- One of ten sweeping elements round the brush of a pool robot. The owner pulls it off and pushes on a new one by hand.
- Datum: the brush axis, and the middle of its length.
- Core: a tube of radius 24.7 mm at the middle and 23.7 mm at ±88 mm. Its wall is 3.5 mm thick at the middle and 1.5 mm at the ends.
- Each element has a 36° sector with one lengthwise slot from each end to a 2.5 mm web at the middle. The slot is 5 mm wide there and 7 mm at ±64 mm.
- Grip rings begin at ±68 mm.
- The floor lies 48.2 mm from the axis. A fixed arch over the brush has a radius of 57 mm.
- 44 rpm, with about 6 N of drag on the whole brush. Tiles, sand, chlorinated water.
- 400,000 a year.

The blades must bend on tiles and the fixing must yield to a thumb, so blades, base and snaps are one TPE moulding.

The base is 3 mm thick at its ends and 2.3 mm at the middle, 128 mm long, and covers its sector less 0.4°. It carries two rows. Three wide blades reach a radius of 50.5 mm, 2.3 mm past the floor, and wipe it. Five narrow ones reach 48.2 mm and just touch it, so they don't enter joints; for joints 2 mm deep they would have to reach 50.2 mm. The gaps of one row lie in the path of the other. Blades curve, and taper from 2.2 to 1.4 mm, so the bend spreads over their inner half instead of peaking at the foot, and 6.5 mm stays free under the arch.

Below the base, two lips 1.5 mm thick lie along the sides of each slot, with 0.7 mm barbs under the core's wall. They follow the slot as it widens. A hard snap would need a tool to release; these lips fold together when pulled. Four 2.8 mm holes lie at the foot of the gaps between the narrow blades.

The base's underside follows the swell of the core, from a radius of 24.7 mm at the middle to 24 mm at the ends. A straight one at 24 mm would overlap the core by 0.7 mm at the middle, and the barbs there would be about 0.4 mm short of getting under the wall.

CAD program (FreeCAD, mm):

```python
"""Vane strip. A tenth of the brush: a row of narrow vanes with their tips on +x, and a row of wide ones behind it."""

import math
import FreeCAD as App
import Part
from FreeCAD import Vector

WALL = 2.5
CORE_R = 24
CORE_HALF = 88
CORE_CROWN = 0.7  # the core's swell at the middle
STRIP_R, VANE_HALF, VANE_ROWS = 27, 64, 10
ROW_PITCH = 360 / VANE_ROWS
SLOT_W, SLOT_DRAFT, KEEL_T, KEEL_BARB = 5, 0.9, 1.5, 0.7  # on each side of the middle, two barbed lips snap into a slot of the core, by hand
WIDE_VANE, NARROW_VANE = (3, 50.5, 3), (5, 48.2, 7)  # vanes in a row, tip radius, gap
VANE_SWEEP = 4

ORIGIN, AXIS_X, AXIS_Z = Vector(0, 0, 0), Vector(1, 0, 0), Vector(0, 0, 1)


def tan(degrees):
    return math.tan(math.radians(degrees))


def turned(points, angle):
    """A section (radius, height) revolved about z."""
    section = Part.makePolygon([Vector(r, 0, h) for r, h in [*points, points[0]]])
    return Part.Face(section).revolve(ORIGIN, AXIS_Z, angle)


def vane_section(tip):
    """It curves the way that the brush turns."""
    root = STRIP_R - 1.5
    front, back = ([Vector(root, side * 1.1 - VANE_SWEEP, 0), Vector((root + tip) / 2, side * 0.9 - VANE_SWEEP, 0), Vector(tip, side * 0.7, 0)] for side in (1, -1))
    edges = [
        Part.Arc(*front).toShape(),
        Part.LineSegment(front[2], back[2]).toShape(),
        Part.Arc(*reversed(back)).toShape(),
        Part.LineSegment(back[0], front[0]).toShape(),
    ]
    return Part.Face(Part.Wire(edges))


def core_bore(z):
    """The radius inside the brush core's wall."""
    return CORE_R - 2.8 + (z - WALL / 2) / (CORE_HALF - WALL / 2)


def keel_section(z, side):
    """One lip: it lies against the side of its slot, and its barb under the core's wall."""
    neck, ledge = SLOT_W / 2 + abs(z) * tan(SLOT_DRAFT) - 0.05, core_bore(abs(z)) - 0.4
    back = neck - KEEL_T
    lip = [(CORE_R + 1, neck), (ledge, neck), (ledge, neck + KEEL_BARB), (ledge - 0.5, neck + KEEL_BARB), (ledge - 2.4, back + 0.8), (ledge - 2.4, back), (CORE_R + 1, back)]
    section = Part.makePolygon([Vector(u, side * v, z) for u, v in [*lip, lip[0]]])
    return section.rotated(ORIGIN, AXIS_Z, -ROW_PITCH / 2)


base = [(CORE_R, -VANE_HALF), (CORE_R + CORE_CROWN, 0), (CORE_R, VANE_HALF), (STRIP_R, VANE_HALF), (STRIP_R, -VANE_HALF)]  # its underside follows the core
strip = turned(base, ROW_PITCH - 0.4).rotated(ORIGIN, AXIS_Z, 0.2 - ROW_PITCH)

parts = []
for (count, tip, gap), angle in ((WIDE_VANE, -ROW_PITCH / 2), (NARROW_VANE, 0)):
    width = (2 * VANE_HALF - 1 - (count - 1) * gap) / count
    vane = vane_section(tip).extrude(Vector(0, 0, width)).rotated(ORIGIN, AXIS_Z, angle)
    for k in range(count):
        parts.append(vane.translated(Vector(0, 0, 0.5 - VANE_HALF + k * (width + gap))))
for end in (1, -1):
    for side in (1, -1):
        parts.append(Part.makeLoft([keel_section(end * z, side) for z in (WALL, VANE_HALF - 1)], True, True))
strip = strip.multiFuse(parts).removeSplitter()

pitch = (2 * VANE_HALF - 1 + NARROW_VANE[2]) / NARROW_VANE[0]
for k in range(4):  # holes at the roots of the slits
    foot = Vector(CORE_R - 1, 1 - VANE_SWEEP, (k - 1.5) * pitch)
    strip = strip.cut(Part.makeCylinder(2.8 / 2, STRIP_R - CORE_R + 2, foot, AXIS_X))

result = strip
Part.show(result)
```
